Design the lower half of a toy car's hull; 200,000 a year. Datum: parting plane z = 0, x forward from the drive axle, floor at z = -23.5.

- Upper half: 40 wide, ends of radius 22 about x = 2 and 32; a tongue 0.75 wide and 1.2 deep at each end; posts down to z = 2.4 at (23, ±8) and (-11.6, ±7.5), cored for 1.7 screws.
- Board, 1 thick, underside z = 1.4, fixed at the front posts and (47.8, ±7).
- Side plates and panel rims: y = ±16.9 to 18.65, ovals of radius 13.2 about the same centres.
- Gear case: underside z = -15.9 near x = 4.
- Cell 20.5 x 24 x 7, centre x = 35.45, underside z = -9.3; its protection board stands out by 3 on the right, from z = -6.8 up.
- Nose fork, 7.7 wide: top z = -18 from x = 32.8 to 38.7, then -12.6; screw at x = 35.8. Its 1.5 roller pin at (45.3, -17.5) pushes up with 20 N.

It must survive falls of 0.75 m.

The shell carries drive, cell, board and nose roller, so one ABS moulding with a 1.5 wall forms their seats. Its belly lies at z = -22, which leaves 1.5 over the floor.

The grooves for the side plates are troughs open at the top, so they draw with the core. Four posts take screws from below; their counterbores of 3.7 run up to z = -11.2, so a 20 mm screw reaches 6.4 into the upper posts. The front pair clamps the board as well.

Two ribs at y = ±4 are cut to the gear case's shape and cradle it. The cell lies on five ribs 0.9 thick at z = -9.8, with 0.5 left for foam tape, and the fences' tops stand 0.15 off it.

The fork's well has walls of 1.2. Inside it two ribs come down onto the roller's pin, so the 20 N goes straight into the shell and not through the fork's screw. Posts and ribs have 0.6 degrees of draft.

The part in CadQuery (millimetres):

```python
"""Lower shell."""

import math
import cadquery as cq

BODY_R, BODY_Z = 22, 23.5
REAR_X, NOSE_X = 2, 32  # centres of the round ends
CROWN_R, SIDE_Y, WALL = 27, 20, 1.5
OPENING_R, GROOVE_R, RIM_Y = 12.6, 13.3, 15.7  # side opening, and the groove behind it
LIP_W, LIP_H, LIP_Y = 0.75, 1.2, 14  # the seam between the shells
LEAD_IN = 0.3  # on the side plates' groove
DRAFT = 0.6
SLOPE = math.tan(math.radians(DRAFT))
PILOT_D = 1.35
CLEAR_D = 1.95
HEAD_ROOM = 3.7
BOSS_D = 3.7
FRONT_POSTS = [(23, y) for y in (-8, 8)]
REAR_POSTS = [(-11.6, y) for y in (-7.5, 7.5)]
SEAT_Z = -11.2
PLATE_IN = 16.9
PLATE_OUT = 18.1
WHEEL_R = 18.75
AXLE_DROP = BODY_Z - WHEEL_R
CASE_CORNERS, CASE_CORNER_R = [(20, 10.2), (7, 11.15), (0, 11.15), (-6.9, 5.8)], 3.5
CRADLE_Y = 4
ROLLER_X = 45.3
ROLLER_D = 12
ROLLER_Z = ROLLER_D / 2 - BODY_Z
AXLE_D = 1.5
FORK_IN = 2
FORK_OUT = 3.85
FORK_FROM = 32.8
WELL_FROM, WELL_ROOF, WELL_STEP, WELL_WALL = 38.7, -11, -18, 1.2
FORK_SCREW_X = 35.8
CELL_X = 35.45
CELL_Z = -9.3
TAPE_T = 0.5
CELL_SIZE, CELL_HEAD = (20.5, 24, 7), (18, 3, 4.5)  # pouch cell 702025 at its largest, 27 long with the protection board folded on its right end
BED_RIBS, RIB_T, FENCE_TOP, CELL_PLAY = [28.2 + 3.8 * k for k in range(5)], 0.9, -3.5, 0.15
BOARD_T, BOARD_TOP = 1, 2.4
BOARD_UNDER = BOARD_TOP - BOARD_T
BOARD_SCREWS = [(47.8, y) for y in (-7, 7)]


def post(x, y, tip, root, d):
    """A round boss or core pin, d across at its tip and drafted towards its root."""
    h = abs(root - tip)
    return cq.Solid.makeCone(d / 2, d / 2 + h * SLOPE, h, cq.Vector(x, y, tip), cq.Vector(0, 0, root - tip))


def pilot(x, y, mouth, floor):
    """The cored hole for a thread-forming screw."""
    return post(x, y, floor, mouth, PILOT_D - 2 * SLOPE * abs(floor - mouth))


def rib(x0, x1, y0, y1, tip, root):
    """A rib or pocket of that size at its tip, drafted towards its root."""
    ends = [(tip, 0), (root, abs(root - tip) * SLOPE)]
    return cq.Solid.makeLoft(
        [
            cq.Wire.makePolygon(
                [cq.Vector(x0 - e, y0 - e, z), cq.Vector(x1 + e, y0 - e, z), cq.Vector(x1 + e, y1 + e, z), cq.Vector(x0 - e, y1 + e, z)],
                close=True,
            )
            for z, e in ends
        ],
        True,
    )


def crown(y, inset=0):
    """How far the skin stands from the body's core line at y."""
    return BODY_R - CROWN_R + math.sqrt((CROWN_R - inset) ** 2 - y * y)


def carried_round(section):
    """The upper half of a body: the section is carried along the roof and down both round ends."""
    rear = cq.Workplane("YZ", origin=(REAR_X, 0, 0)).placeSketch(section)
    front = cq.Workplane("YZ", origin=(NOSE_X, 0, 0)).placeSketch(section)
    return (
        rear.extrude(NOSE_X - REAR_X)
        .union(front.revolve(90, (0, 0, 0), (1, 0, 0)))
        .union(rear.revolve(90, (0, 0, 0), (-1, 0, 0), combine=False))
    )


def capsule(inset, side=1):
    """All that lies deeper than inset under the skin of the upper (1) or lower (-1) shell."""
    edge = crown(SIDE_Y, inset)
    section = (
        cq.Sketch()
        .arc((-SIDE_Y, edge), (0, BODY_R - inset), (SIDE_Y, edge))
        .segment((SIDE_Y, 0))
        .segment((-SIDE_Y, 0))
        .close()
        .assemble()
    )
    return carried_round(section).rotate((0, 0, 0), (1, 0, 0), 90 - 90 * side)


def shell_wall(side):
    """A shell's wall, with the groove for backing plate and panel behind each side opening."""
    outer, inner = SIDE_Y - 0.06, RIM_Y - 0.3
    rim = [(outer, crown(outer)), (SIDE_Y, OPENING_R), (PLATE_OUT + 0.62 + LEAD_IN, OPENING_R), (PLATE_OUT + 0.59, OPENING_R + LEAD_IN), (PLATE_OUT + 0.55, GROOVE_R),
           (PLATE_IN - 0.03, GROOVE_R), (PLATE_IN - 0.07, OPENING_R + LEAD_IN), (PLATE_IN - 0.1 - LEAD_IN, OPENING_R), (RIM_Y, OPENING_R), (inner, crown(inner, WALL))]
    far_rim = [(-y, r) for y, r in rim]
    section = cq.Sketch().arc(far_rim[0], (0, BODY_R), rim[0])
    for point in rim[1:]:
        section = section.segment(point)
    section = section.arc(rim[-1], (0, BODY_R - WALL), far_rim[-1])
    for point in far_rim[-2:0:-1]:
        section = section.segment(point)
    section = section.close().assemble()
    return carried_round(section).rotate((0, 0, 0), (1, 0, 0), 90 - 90 * side)


def seam_bands(outer, inner, half_width):
    """Strips of the parting plane at nose and rear, between two depths under the skin."""
    bands = cq.Workplane("XY")
    for x, way in ((NOSE_X, 1), (REAR_X, -1)):
        a, b = [[(x + way * crown(y, d), y) for y in (-half_width, 0, half_width)] for d in (outer, inner)]
        bands = bands.moveTo(*a[0]).threePointArc(a[1], a[2]).lineTo(*b[2]).threePointArc(b[1], b[0]).close()
    return bands


def case_outline():
    corners = CASE_CORNERS + [(x, -y) for x, y in CASE_CORNERS[::-1]]
    return cq.Sketch().polygon(corners + corners[:1]).vertices().fillet(CASE_CORNER_R)


def case_room():
    """The gear case as the shells' cradles hold it."""
    return cq.Workplane("XZ", origin=(0, 10, -AXLE_DROP)).placeSketch(case_outline()).extrude(20)


def roller_well(extra):
    """The pocket for fork and roller, or with extra the wall round it."""
    half, lean = FORK_OUT + 0.05 + extra, SLOPE * 14
    corners = [(-half - lean, WELL_ROOF - 14), (half + lean, WELL_ROOF - 14), (half, WELL_ROOF + extra), (-half, WELL_ROOF + extra)]
    arch = cq.Sketch().polygon(corners + corners[:1]).vertices(">Y").fillet(1.5 + extra)
    return (
        cq.Workplane("YZ", origin=(FORK_FROM - 1 - extra, 0, 0))
        .placeSketch(arch)
        .extrude(24)
        .cut(rib(FORK_FROM - 5, WELL_FROM - extra, -9, 9, WELL_STEP + extra, 0))
        .cut(rib(FORK_FROM - 5, FORK_FROM - 0.2 - extra, -9, 9, -BODY_R - 4, 0))
    )


def lower_pockets():
    """What is sunk into the lower shell from outside."""
    pockets = roller_well(0)
    for way in (-1, 1):  # ribs that bear on the roller's pin
        y0, y1 = sorted((way * (FORK_IN + 0.1), way * (FORK_OUT + 1)))
        pockets = pockets.cut(rib(ROLLER_X - 0.6, ROLLER_X + 0.6, y0, y1, ROLLER_Z + AXLE_D / 2, WELL_ROOF + 1))
    pockets = pockets.union(pilot(FORK_SCREW_X, 0, WELL_STEP, WELL_STEP + 4.6))
    for x, y in FRONT_POSTS + REAR_POSTS:
        pockets = pockets.union(post(x, y, SEAT_Z, -BODY_R, HEAD_ROOM))
    return pockets


def cell_bay():
    """A bed of ribs with a fence on all four sides. The right fence stays under the cell's protection board."""
    x, y = (size / 2 + CELL_PLAY for size in CELL_SIZE[:2])
    bed = [rib(at - RIB_T / 2, at + RIB_T / 2, -y - 0.4, y + 0.4, CELL_Z - TAPE_T, -BODY_R) for at in BED_RIBS]
    first, last = BED_RIBS[0] - 1, BED_RIBS[-1] + 1
    return [*bed, rib(CELL_X - x - RIB_T, CELL_X - x, FRONT_POSTS[0][1], FRONT_POSTS[1][1], FENCE_TOP, -BODY_R),
            rib(CELL_X + x, CELL_X + x + RIB_T, BOARD_SCREWS[0][1], BOARD_SCREWS[1][1], FENCE_TOP, -BODY_R),
            rib(first, last, y, y + RIB_T, FENCE_TOP, -BODY_R), rib(first, last, -y - RIB_T, -y, CELL_Z + CELL_SIZE[2] - CELL_HEAD[2] - 0.3, -BODY_R)]


inside = cq.Workplane("XY")
for places, top in ((FRONT_POSTS, BOARD_UNDER), (REAR_POSTS, BOARD_TOP)):
    for x, y in places:
        inside = inside.union(post(x, y, top, SEAT_Z, BOSS_D))
        inside = inside.union(post(x, y, SEAT_Z + 1.2, -BODY_R, HEAD_ROOM + 1.9))
for x, y in BOARD_SCREWS:
    inside = inside.union(post(x, y, BOARD_UNDER, -BODY_R, BOSS_D))
for y in (-CRADLE_Y, CRADLE_Y):
    cradle = cq.Workplane(obj=rib(-6, 19, y - 0.45, y + 0.45, -10.5, -BODY_R)).cut(case_room())
    inside = inside.union(cradle)
for wall in cell_bay():
    inside = inside.union(wall)
inside = (
    inside.union(roller_well(WELL_WALL))
    .union(post(FORK_SCREW_X, 0, WELL_STEP + 5.6, WELL_STEP, BOSS_D))
    .intersect(capsule(0.5, -1).union(capsule(0.5)))
)

shell = shell_wall(-1).union(inside).cut(lower_pockets())
for x, y in FRONT_POSTS + REAR_POSTS:
    shell = shell.cut(post(x, y, SEAT_Z, BOARD_TOP, CLEAR_D - 0.1))
for x, y in BOARD_SCREWS:
    shell = shell.cut(pilot(x, y, BOARD_UNDER, BOARD_UNDER - 6.6))
shell = shell.cut(seam_bands(WALL - LIP_W - 0.05, WALL + 0.5, LIP_Y + 0.2).extrude(-(LIP_H + 0.1)))

result = shell
```
